An encoder rides on the end of a servo motor's shaft, and this part stops its housing from turning while letting it follow the shaft. The shaft runs out by up to 0.03 mm and moves 0.2 mm along its axis as the motor warms to 110 °C. In rotation the hold must be stiff: resonance above 1 kHz with a housing of 0.00009 kg m².

The housing has a round face 38 mm across with four M2.5 threads on a 31 circle at 45°. The encoder's own shaft, 15 mm across, turns in the middle of that face and ends flush with it; its bearing, 24 mm across, sits 0.5 mm inside. The bracket offers two posts with M3 threads, 52 mm either side of the axis. The zero must be adjustable by at least 4° each way at the posts. The motor's shaft passes through the middle; it is 17 mm across until 1.5 mm short of the housing, then under 10. Stay within a 140 circle and clear of a boss that reaches in to 48 mm above the axis; the floor is 3 mm below the post tops. Build rate is 1,500 a year.

Stiff in twist and soft in every other direction points to a flat leaf with thin legs. I laser cut it from hard 301 strip, 0.8 mm thick, which needs no forming and doesn't rust. Four legs along x join the hub to a broad frame, and four along y join the frame to the two ends. Each is 1.6 wide and 22 long.

Twist only pulls and pushes the legs. They alone give about 19,500 N m/rad; with the frame's own flexing I estimate 6000, or 1.3 kHz, still to be tested. Axial movement bends them. At 0.2 mm the two sets share it, 0.1 mm each, for a stress of 3 x 190,000 x 0.8 x 0.1 / 22² = 94 MPa and a force near 6 N.

The leg roots have 1 mm radii. Arc slots at the posts give 5° of trim each way. The middle hole is 21.5 mm.

The model, in build123d:

```python
"""Encoder mount. A leaf with a broad frame. Four legs along x tie the frame to the hub, and four along y to the two ends. Torque only pulls and
pushes the legs (an estimated 6000 N m/rad with the frame's own flexing, 1.3 kHz with the encoder); run-out and end float bend them. The slots in the ends trim the zero."""

import math
from build123d import *

CLEAR = {2: 2.4, 2.5: 2.9, 3: 3.4, 4: 4.5, 5: 5.5, 8: 9, 12: 13.5}
POST_X = 52
FLEX_T, FLEX_H, FLEX_R, FLEX_GAP, FLEX_ARM_W, FLEX_END, FLEX_SLOT = 0.8, 88, 10, 2, 20, (11, 18), 10
FLEX_LEG_W, FLEX_LEG_L, FLEX_LEG_Y = 1.6, 22, 23
ENCODER_HUB_D = 38
ENCODER_HUB_PCD = 31
ENCODER_LIP_D = 21.5


def polar(r, angle):
    return r * math.cos(math.radians(angle)), r * math.sin(math.radians(angle))


def circle_of(count, diameter, start=0):
    return [polar(diameter / 2, start + k * 360 / count) for k in range(count)]


POSTS = [(-POST_X, 0), (POST_X, 0)]
FLEX_HOLES = circle_of(4, ENCODER_HUB_PCD, 45)

arm, leg_side, end_side = FLEX_ARM_W / 2, FLEX_LEG_Y - FLEX_LEG_W / 2, POST_X - FLEX_LEG_W / 2
with BuildPart() as leaf:
    with BuildSketch() as outline:
        RectangleRounded(2 * POST_X + FLEX_LEG_W, FLEX_H, FLEX_R)
        Circle(ENCODER_HUB_D / 2 + FLEX_GAP, mode=Mode.SUBTRACT)
        with Locations(*[(0, side * (FLEX_LEG_Y + way * (FLEX_LEG_W + FLEX_GAP) / 2)) for side in (-1, 1) for way in (-1, 1)]):
            SlotOverall(FLEX_ARM_W + 2 * FLEX_LEG_L, FLEX_GAP, mode=Mode.SUBTRACT)
        Rectangle(FLEX_ARM_W + 2 * FLEX_GAP, 2 * leg_side, mode=Mode.SUBTRACT)
        Circle(ENCODER_HUB_D / 2)
        Rectangle(FLEX_ARM_W, 2 * FLEX_LEG_Y)
        with GridLocations(2 * end_side - FLEX_GAP, 0, 2, 1):
            SlotOverall(FLEX_END[1] + 2 * FLEX_LEG_L, FLEX_GAP, rotation=90, mode=Mode.SUBTRACT)
        with Locations(*POSTS):
            RectangleRounded(FLEX_END[0] + 2 * FLEX_GAP, FLEX_END[1] + 2 * FLEX_GAP, 2 * FLEX_GAP, mode=Mode.SUBTRACT)
            RectangleRounded(*FLEX_END, FLEX_GAP)
            Rectangle(FLEX_LEG_W, FLEX_END[1] + 2 * FLEX_LEG_L)
        roots = [(arm, leg_side), (end_side, FLEX_END[1] / 2), (end_side + FLEX_LEG_W, FLEX_END[1] / 2)]
        fillet([v for v in outline.vertices() if any(math.dist((abs(v.X), abs(v.Y)), root) < 0.01 for root in roots)], FLEX_GAP / 2)
        Circle(ENCODER_LIP_D / 2, mode=Mode.SUBTRACT)
        with Locations(*FLEX_HOLES):
            Circle(CLEAR[2.5] / 2, mode=Mode.SUBTRACT)
        for middle in (0, 180):
            with BuildLine(mode=Mode.PRIVATE) as way:
                CenterArc((0, 0), POST_X, middle - FLEX_SLOT / 2, FLEX_SLOT)
            SlotArc(way.wire(), CLEAR[3], mode=Mode.SUBTRACT)
    extrude(amount=FLEX_T)

result = leaf.part
```
